- Closes the end of a guide carriage, pushes chips along the rail's channel and holds two felt wipers against the shafts.
- Datum: middle of the body's underside, at its end face; y across, z up.
- Body end: y ±23, z 0 to 12.5, with a relief 20 mm wide and 0.5 mm deep in the top. A load plate lies on z 12.5.
- Threads for M2.5 countersunk screws at y ±17, z 8; 3.8 mm of each 6 mm screw goes into the body.
- Shafts: 6 mm diameter at y ±11, z −5.75.
- Channel: 20 mm wide, floor at z −12, screw heads up to z −11.
- Felts: 1.5 mm thick, 6 mm high, centred on the shafts' height, backs at y ±5.2.
- Behind the end face: a 17 mm roller's rim 0.6 mm in, its axis 0.77 mm off the middle; on one carriage, brake shoes 0.9 mm in.
- 20,000 a year.

With 20,000 a year and felt pockets to form, this is a PA6 moulding. The plate is 2.2 mm thick, as the screws require, with 1° of draft. It stays 0.3 mm inside the body's top and sides, so the load plate never rests on it.

A tongue 19 mm wide reaches down into the channel to z −10.5. It keeps 0.5 mm from the walls, the shafts and the screw heads.

Each felt pocket is 5.8 mm high and 1.3 mm deep, 0.2 mm tighter than the felt both ways, so it grips without glue. It is open only toward its shaft, and a slide from each side of the mould forms it.

The pocket's inner wall is 0.8 mm thick and reaches behind the end face. It clears the brake shoes by 0.1 mm. It stops 4.4 mm from the middle, where the roller's rim would otherwise meet it.

The model, in CadQuery:

```python
"""End cap. Lies on its inner face; y counts up from the body's underside."""

import math

import cadquery as cq

EDGE = 0.5  # corner radius of the extrusions
RING_UP = 5.75
WIDTH, HEIGHT, BODY_H = 46, 32, 12.5
BODY_Z = HEIGHT - BODY_H
RELIEF_W, RELIEF_DEPTH = 20, 0.5
FLOOR_Z = 7.5
CHANNEL_W = 20
SHAFT_D = 6
SHAFT_Y = 11
BOLT_HEAD_DEPTH = 5
BOLT_HEAD_H = 6
CAP_T, CAP_INSET, CAP_DRAFT = 2.2, 0.3, 1
CAP_GAP = 0.5  # tongue to channel, shafts and bolt heads
CAP_SCREW_Y = 17
CAP_SCREW_Z = 8
CAP_HOLE_D = 2.9
CAP_HEAD_D = 5.6
FELT_T = 1.5
FELT_H = 6
FELT_BACK = 5.2
FELT_SQUEEZE = 0.2
FELT_WALL = 0.8
TONGUE_W = CHANNEL_W - 2 * CAP_GAP


def mirrored(half):
    """A section's corners (y, z) from those of its right half."""
    return half + [(-y, z) for y, z in reversed(half)]


SHAFTS_BELOW = [(y, -RING_UP) for y in (-SHAFT_Y, SHAFT_Y)]  # as seen from a body's underside


def felt_pockets(length):
    """The room of a cap's two pockets, each open only toward its shaft."""
    width, height = FELT_H - FELT_SQUEEZE, FELT_T - FELT_SQUEEZE
    growth = 2 * length * math.tan(math.radians(CAP_DRAFT / 2))
    return (
        cq.Workplane("YZ", origin=(FELT_BACK, -RING_UP, height / 2))
        .rect(width, height)
        .workplane(offset=length)
        .rect(width + growth, height + growth)
        .loft(ruled=True)
        .faces(">Z")
        .edges("not >X")
        .fillet(EDGE / 2)
        .mirror("YZ", union=True)
    )


side, top = WIDTH / 2 - CAP_INSET, BODY_H - CAP_INSET
foot = FLOOR_Z - BOLT_HEAD_DEPTH + BOLT_HEAD_H + CAP_GAP - BODY_Z
corners = mirrored([(TONGUE_W / 2, foot), (TONGUE_W / 2, 0), (side, 0), (side, top),
                    (RELIEF_W / 2, top), (RELIEF_W / 2, top - RELIEF_DEPTH)])
plate = (
    cq.Sketch()
    .polygon(corners + corners[:1])
    .vertices(">(1,1,0) or >(-1,1,0)")
    .fillet(2 * EDGE)
    .reset()
    .vertices(cq.selectors.BoxSelector((-WIDTH, foot - 1, -1), (WIDTH, 1, 1)))
    .fillet(EDGE)
    .reset()
    .push(SHAFTS_BELOW)
    .circle(SHAFT_D / 2 + CAP_GAP, mode="s")
    .reset()
)

# inner walls of the wipers' pockets, to either side of the end roller
walls = (
    plate.copy()
    .push([(0, -RING_UP)])
    .rect(WIDTH, FELT_H + 2 * FELT_WALL, mode="i")
    .rect(2 * (FELT_BACK - FELT_WALL), BODY_H, mode="s")
    .reset()
)

cap = (
    cq.Workplane("XY")
    .placeSketch(plate)
    .extrude(CAP_T, taper=CAP_DRAFT)
    .union(cq.Workplane("XY").placeSketch(walls).extrude(-FELT_WALL))
    .cut(felt_pockets(TONGUE_W / 2))
    .faces(">Z")
    .workplane(origin=(0, 0, 0))
    .pushPoints([(-CAP_SCREW_Y, CAP_SCREW_Z), (CAP_SCREW_Y, CAP_SCREW_Z)])
    .cskHole(CAP_HOLE_D, CAP_HEAD_D, 90)
)

result = cap
```
